At each end of a toy car's front wing, something must carry two parallel pins, one of which holds a decorative fin that children turn by hand. That's your part.

Origin at the middle of a cross axle that runs along x: 4.8 mm over its arms, arms 1.8 thick, 15.8 long. The axle also passes through the eye of the wing's end piece, which is 7.9 mm wide, centred on the origin and 3.9 mm in radius. Behind the eye, that piece's beam runs along x, 23.9 mm long, with its near face at y -4.1. Your part must sit at a fixed angle on the axle.

The pins run along z, at x ±4, y 8. They are 4.76 mm thick, grip 8 mm of wall, and need recesses 6.2 mm wide and 0.8 deep at both faces for collar and lip. These ends hit walls first: up to 0.025 J. Yearly need: 40,000.

The eye has to be held on both sides, or a bump would twist the axle. So the part is a fork: two prongs, each 4 mm thick, with 8 mm between them for the 7.9 mm eye. That makes it 16 mm wide, just over the axle's length, so no end stands out.

A cross hole through both prongs, 0.03 mm tight, fixes the angle. The prongs' ends are rounded to a radius of 4.05 mm about a line 0.4 mm from the axle's middle, towards the pins. So they stop at y -3.65 and clear the end piece's beam by 0.45 mm. The bar that joins them is 7.8 mm wide and 8 thick. It carries the two 4.8 mm pin holes with their counterbores, and clears the eye by 0.2 mm.

I mould it in ABS, parted at mid thickness so that each half forms its end of the pin holes. A slide from each side forms the cross holes. Between the pin holes, pockets 2.8 mm deep from both faces thin the plastic against sink marks.

CAD program (CadQuery, mm):

```python
"""Fork connector."""

import math
import cadquery as cq

DRAFT = 0.6
TAPER = math.tan(math.radians(DRAFT))
GRID, HALF = 8, 4
HOLE_D, CBORE_D, CBORE_H, LEAD_IN = 4.8, 6.2, 0.8, 0.25
AXLE_D, AXLE_ARM, AXLE_GRIP = 4.8, 1.8, 0.03
BEAM_W, BEAM_WALL, RING_D, POCKET_H = 7.8, 1, 7.7, 2.8
FORK_W = 2 * GRID


def cross(length, grow=0):
    """A cross axle along x, reaching length to each side."""
    arm = AXLE_ARM + grow
    return (
        cq.Workplane("YZ").rect(GRID, arm).extrude(length, both=True)
        .union(cq.Workplane("YZ").rect(arm, GRID).extrude(length, both=True))
        .intersect(cq.Workplane("YZ").circle((AXLE_D + grow) / 2).extrude(length, both=True))
    )


def hole_outline(waist):
    """A pin hole from its narrowest place, at z = waist, out to its counterbore at z = HALF."""
    neck = HALF - CBORE_H
    return [(HOLE_D / 2, waist), (HOLE_D / 2 + (neck - LEAD_IN - waist) * TAPER, neck - LEAD_IN), (HOLE_D / 2 + 0.12, neck),
            (CBORE_D / 2, neck), (CBORE_D / 2 + CBORE_H * TAPER, HALF), (0, HALF)]


def pin_hole():
    """The room of a pin hole through one grid of wall, along z, with a counterbore at each end."""
    points = [(r, -z) for r, z in hole_outline(0)[:0:-1]] + hole_outline(0)
    return cq.Workplane("XZ").polyline(points).close().revolve(360, (0, 0), (0, 1))


def web_pocket():
    """The two three-cornered rooms that core a beam out between two holes, down from z = HALF."""
    outline = (
        cq.Sketch()
        .rect(GRID, BEAM_W - 2 * BEAM_WALL)
        .push([(-HALF, 0), (HALF, 0)])
        .circle(RING_D / 2, mode="s")
        .reset()
        .rect(GRID, 2.8, mode="s")
        .reset()
        .vertices()
        .fillet(0.25)
        .reset()
    )
    return cq.Workplane("XY", origin=(0, 0, HALF)).placeSketch(outline).extrude(-POCKET_H, taper=DRAFT)


# one grid thick, with draft both ways from the parting in its middle
beam = cq.Sketch().rect(FORK_W, BEAM_W).vertices().fillet(3).reset()
fork = cq.Workplane("XY", origin=(0, GRID, 0)).placeSketch(beam).extrude(HALF, both=True, taper=DRAFT)
prongs = (
    cq.Workplane("XY")
    .pushPoints([(-(FORK_W - HALF) / 2, (GRID - BEAM_W / 2) / 2), ((FORK_W - HALF) / 2, (GRID - BEAM_W / 2) / 2)])
    .rect(HALF, GRID + BEAM_W / 2)
    .extrude(HALF, both=True, taper=DRAFT)
)
fork = fork.union(prongs)

# round ends of the prongs
ends = (
    cq.Workplane("YZ")
    .center(0.4 + GRID, 0)
    .slot2D(2 * GRID + GRID + 0.1, GRID + 0.1)
    .extrude(GRID + 1, both=True)
)
fork = fork.intersect(ends)

for x in (-HALF, HALF):
    fork = fork.cut(pin_hole().translate((x, GRID, 0)))

pocket = web_pocket().translate((0, GRID, 0))
fork = fork.cut(pocket).cut(pocket.mirror("XY"))
fork = fork.cut(cross(GRID + 1, -AXLE_GRIP))

result = fork
```
